One half of a clamp must grip the shoulder shaft of a hand-swung lifting arm, and also serve as the catch of its safety lock. The shaft is 56 mm thick. The other half is a link bar, 38 mm high, with two M12 threads 40 mm to either side of the axis at mid-height; their 45 mm screws have 20 mm washers and pull with 50 kN each. A fixed lug lies 52 mm below the bar's top face, with a thrust washer, 74 mm across and 6 mm high, on it. A sprung 16 mm bolt, chamfered 0.5 mm at its tip, rises 10 mm out of the lug, 56 mm behind the axis. It must catch only with the arm straight ahead, and slide along the cap as the arm swings up to 90 degrees each way. A push on the arm loads the bolt with 7.8 kN. The yearly need is 40.

The bolt needs a face to slide on and a wall to push against, so the cap is a half disc of 72 mm radius. At 50 mm it is 12 mm higher than the bar, and ends 2 mm above the lug. The bolt thus enters its hole by 8 mm. The chamfers of hole and bolt take 0.5 mm each, so it bears on 7 mm, with 7800 / (16 × 7) = 70 MPa. That suits aluminium 7075-T6, milled from plate and anodised because the bolt rubs on it.

The single hole is 18 mm wide and 10 mm deep. Its 1 mm of play to each side is about 1 degree of swing, and lets the bolt drop in.

A relief 77 mm across and 12 mm deep clears the thrust washer. The split face stands back 1 mm, so the screws close on the shaft and not on the bar. Their heads sit in 21 mm counterbores, which end 22 mm from the axis.

CAD program (CadQuery, mm):

```python
"""Lock cap. The shoulder's lower clamp cap. The lock's bolt rides on its face through the whole swing, and finds the hole only with the first link straight ahead.

Drawn upside down: the origin is on the shaft's axis at the bar's top face, z runs down to the lug, and y forward along the arm.
"""

import math
import cadquery as cq

ARM_EDGE_R = 2
LEAD_IN = 0.5
BAR_T = 38
SHAFT_D = 56
THRUST_D = 74
CLAMP_X, CLAMP_GAP, CLAMP_SEAT, CLAMP_NOTCH = 40, 1, 22, 21
SHOULDER_LOCK_R, SHOULDER_LOCK_HOLE = 56, (18, 10)  # behind the shoulder's axis; width and depth of the hole
LOCK_CAP_R, LOCK_CAP_T, LOCK_CAP_RELIEF = 72, 50, THRUST_D + 3  # the shoulder's lower clamp cap reaches round the thrust washer, to 2 mm from the lug
CLEARANCE = {3: 3.4, 4: 4.5, 5: 5.5, 6: 6.6, 8: 9, 10: 11, 12: 13.5}
HANDS = (1, -1)  # right, left

half_width = math.sqrt(LOCK_CAP_R**2 - CLAMP_GAP**2)
bottom = cq.Workplane("XY")
top = cq.Workplane("XY", origin=(0, 0, LOCK_CAP_T))
rear = cq.Workplane("XZ", origin=(0, -LOCK_CAP_R, BAR_T / 2))

cap = (
    cq.Workplane("XY")
    .moveTo(-half_width, -CLAMP_GAP)
    .threePointArc((0, -LOCK_CAP_R), (half_width, -CLAMP_GAP))
    .close()
    .extrude(LOCK_CAP_T)
    .faces("<Z").edges("%CIRCLE").fillet(ARM_EDGE_R)
    # thrust washer's relief and shaft
    .copyWorkplane(top)
    .circle(LOCK_CAP_RELIEF / 2).cutBlind(BAR_T - LOCK_CAP_T)
    .copyWorkplane(bottom)
    .circle(SHAFT_D / 2).cutBlind(BAR_T)
    # clamp screws
    .copyWorkplane(rear)
    .pushPoints([(hand * CLAMP_X, 0) for hand in HANDS])
    .cboreHole(CLEARANCE[12], CLAMP_NOTCH, LOCK_CAP_R - CLAMP_SEAT, depth=LOCK_CAP_R)
    # lock's hole with its lead-in
    .copyWorkplane(top)
    .pushPoints([(0, -SHOULDER_LOCK_R)])
    .cskHole(SHOULDER_LOCK_HOLE[0], SHOULDER_LOCK_HOLE[0] + 2 * LEAD_IN, 90, depth=SHOULDER_LOCK_HOLE[1])
)

result = cap
```
